Every swing of a tool pocket is driven through this roller. A machine block with a groove for a follower 30 mm across and up to 20 mm wide guides it up and down, loading it at mid-length with up to 500 N, while it rolls about 17 mm across the groove and back. It turns on a fixed, hardened 12.05 mm axle between two arms, at least 49.4 mm apart beside it, and must keep itself central between them. Expect −10 to 60 °C and coolant mist, with grease on the axle. The yearly need is 30,000.

The groove sets the 30 mm tread; 17 mm of width leaves room at its sides, and 1 mm radii ease the edges. Hubs of 18.5 mm extend the roller to 49 mm, so the arms keep it central with about 0.4 mm of end play.

It is moulded in PA6-GF30, which runs on greased steel at low pressure: 500 / (12.05 × 17) = 2.4 MPa, even if only the length under the tread bears.

Solid, the tread would be almost 9 mm thick and would sink as it cooled. Seven 5.3 mm cores on a 20.2 mm circle enter from each end and meet in the middle. They show as flutes on the hubs and holes in the tread, and leave about 2.4 mm under the running face.

One chucking then finishes the 12.2 mm bore and the tread, so they run true and free of draft, gate and parting line.

CAD program (FreeCAD, mm):

```python
"""Roller."""

import FreeCAD as App
import Part
from FreeCAD import Vector
from math import radians, tan

DRAFT = 0.6
TREAD_D = 30
TREAD_W = 17
TREAD_R = 1
HUB_D = 18.5
HUB_FROM = 12
ROLLER_L = 49
ROLLER_BORE = 12.2  # straight through, and true to the tread
FLUTES = 7
FLUTE_D = 5.3
FLUTE_CIRCLE = 20.2
SLOPE = tan(radians(DRAFT))


def roller_blank():
    """The roller without its bore."""
    end, edge, hub = ROLLER_L / 2, TREAD_W / 2, HUB_D / 2
    origin, axis = Vector(0, 0, 0), Vector(0, 0, 1)

    flute = Part.makeCone(FLUTE_D / 2 - end * SLOPE, FLUTE_D / 2, end, Vector(FLUTE_CIRCLE / 2, 0, 0))
    coring = [flute.rotated(origin, axis, i * 360 / FLUTES) for i in range(FLUTES)]

    upper = [(TREAD_D / 2, edge), (hub, HUB_FROM), (hub - (end - HUB_FROM) * SLOPE, end), (0, end)]
    outline = upper + [(x, -z) for x, z in reversed(upper)]
    points = [Vector(x, 0, z) for x, z in outline]
    profile = Part.Face(Part.makePolygon(points + points[:1]))
    roller = profile.revolve(origin, axis, 360)

    tread_edges = [
        e for e in roller.Edges
        if isinstance(e.Curve, Part.Circle) and abs(e.Curve.Radius - TREAD_D / 2) < 1e-4
    ]
    roller = roller.makeFillet(TREAD_R, tread_edges)
    return roller.cut(coring + [c.mirror(origin, axis) for c in coring])


bore = Part.makeCylinder(ROLLER_BORE / 2, ROLLER_L, Vector(0, 0, -ROLLER_L / 2))
roller = roller_blank().cut(bore)

result = roller
Part.show(result)
```
